We need 600 a year of the side plate that hangs a welding positioner's head on its tilt pivot and takes the pin that sets the angle. All places are forward and up from the pivot axis: the housing's front wall spans 70 to 95 mm, its rear wall -53 to -33, its floor lies -70 to -62 up, and a top cover rests at 185 up, with M5 screws at -43 and 85 forward. The pivot has an M16 x 1.5 thread and a 20 mm shoulder; a 19.7 mm pin enters on a 70 mm radius, 45° below forward, with 2.8 kN across it; a clamp screw presses the outer face at 5 forward and 41 down with 5.9 kN; and a control box hangs on M6 screws at -25 and 65 forward, 109 and 164 up.

One flat plate can hold pivot, pin and box, so I laser-cut it from 12 mm S235. At 148 x 255 mm it covers the edges of both walls and the floor, and is welded to them.

The 12 mm serves three places:

- The pivot's thread gets eight turns, and six of them hold the bolt behind its undercut.
- The cover's M5 threads, cut 12 mm deep into the top edge, keep 3.5 mm of steel on each side.
- The pin presses its hole with 2,800 / (19.7 x 12) = 12 MPa.

The pin's hole is 20 mm and keeps 10.5 mm of plate below it. The clamp screw lands 21 mm above the floor, which backs the plate there.

All holes are made after the housing is welded. Welding pulls the plates, and the pin has only 0.3 mm of play in which to meet its hole. The coat is masked where other parts fit.

CAD program (build123d, mm):

```python
"""Near cheek."""

from build123d import *

PIVOT_X = -7
PIVOT_Z = 220
INDEX_R = 70
INDEX_ANGLES = (-45, -15, 15, 45)
PIN_D = 20
PIVOT_M = 16
HEAD_REAR = -60
HEAD_FRONT = 88
HEAD_BOTTOM = 150
HEAD_TOP = 405
CHEEK_T = 12
COVER_GRID = (128, 148)
COVER_M = 5
BOX_X = -20
BOX_Z = 337
BOX_SCREWS, BOX_M = [(x, y) for x in (-12, 78) for y in (-8, 47)], 6
PITCH = {3: 0.5, 4: 0.7, 5: 0.8, 6: 1, 8: 1.25, 10: 1.5}
TAP_DEPTH, DRILL_DEPTH = 12, 15  # blind M5 holes in the housing


def polar(radius, angle):
    return Vector(radius, 0).rotate(Axis.Z, angle)


def grid(size, nx=2):
    return [(size[0] * (i - (nx - 1) / 2), size[1] * j) for i in range(nx) for j in (-0.5, 0.5)]


HEAD_H = HEAD_TOP - HEAD_BOTTOM
HEAD_X = (HEAD_FRONT + HEAD_REAR) / 2
COVER_SCREWS = [(HEAD_X + x, y) for x, y in grid(COVER_GRID)]
INDEX_HOLES = [polar(INDEX_R, a) for a in INDEX_ANGLES]
CHEEK_SCREWS = [(BOX_X + x - PIVOT_X, BOX_Z + y - PIVOT_Z) for x, y in BOX_SCREWS]


def turned(*profile):
    with BuildPart() as body:
        with BuildSketch(Plane.XZ):
            Polygon(*profile, align=None)
        revolve(axis=Axis.Z)
    return body.part


def tapped(m, depth=TAP_DEPTH, drilled=DRILL_DEPTH):
    """The room of a blind tapped hole, down from z = 0."""
    core = (m - PITCH[m]) / 2
    return turned((0, 0), (m / 2, 0), (m / 2, -depth), (core, -depth), (core, -drilled), (0, -drilled - 0.6 * core))


def cheek(rear, screws):
    with BuildPart() as plate:
        with Locations((rear - PIVOT_X, HEAD_BOTTOM - PIVOT_Z)):
            Box(HEAD_FRONT - rear, HEAD_H, CHEEK_T, align=Align.MIN)
        Hole(PIVOT_M / 2)
        with Locations([(x - PIVOT_X, HEAD_TOP - PIVOT_Z, CHEEK_T / 2) for x, y in screws]):
            add(tapped(COVER_M), rotation=(-90, 0, 0), mode=Mode.SUBTRACT)
    return plate.part


with BuildPart() as plate:
    add(cheek(HEAD_REAR, COVER_SCREWS[::2]))
    with Locations(INDEX_HOLES[0]):
        Hole(PIN_D / 2)
    with Locations(CHEEK_SCREWS):
        Hole(BOX_M / 2)

result = plate.part
```
